- One of four posts that carry the upper body of a waitress robot: torso, arms, head and a loaded tray.
- Datum: the centre of the lower deck's top face. The posts stand at 40 to each side and 35 to front and rear.
- They end under a round plate, 160 in diameter, whose underside is 436 above the datum. Both plates are 6 mm steel. Over the middle of each post the round plate has an 8 mm hole, which vents the tube during welding and powder coating.
- Worst load, with a guest leaning on the tray's corner: 1.1 kN along one post. Hard braking adds 50 N sideways at the top, shared by the four.
- A 7 mm trunk cable is tied along one post.
- Hidden under a skirt, in a dry room.
- 600 a year.

This is a plain length of square tube, 20 x 20 x 1.5 mm in S235, sawn to 436 mm and welded to both plates. Flat sides stand square in the welding jig and give the cable something to lie on.

Strength is ample. The section is 107 mm², so 1.1 kN gives 10 MPa. The braking load bends each post by 12.5 N x 218 mm, which is under 5 MPa. Even with pinned ends it carries about 20 kN before it buckles.

The size is chosen for stiffness and for welding, since a figure that sways looks wrong and spills soup. The post's outer corner lies 66 mm from the centre, so over 13 mm of the round plate remains outside it for the weld. There are no holes or end cuts: the saw is the only machine it sees before welding and powder coating.

CAD program (build123d, mm):

```python
"""Mast upright, built about its own axis; z = 0 is its foot, on the lower deck's top face."""

from build123d import *

DECK = 2
PLATE = 4
HEAVY = 6
CHASSIS_Z = 122
FLOOR_Z = CHASSIS_Z + PLATE
PILLAR_L = 190
MID_Z = FLOOR_Z + PILLAR_L + DECK  # top faces
TOP_Z = MID_Z + PILLAR_L + HEAVY
TUBE = 20
TUBE_WALL = 1.5
WAIST_Z = 950
MAST_L = WAIST_Z - TOP_Z
size = TUBE
wall = TUBE_WALL
length = MAST_L

with BuildPart() as tube:
    with BuildSketch():
        RectangleRounded(size, size, 1.5 * wall)
        RectangleRounded(size - 2 * wall, size - 2 * wall, wall / 2, mode=Mode.SUBTRACT)
    extrude(amount=length)

result = tube.part
```
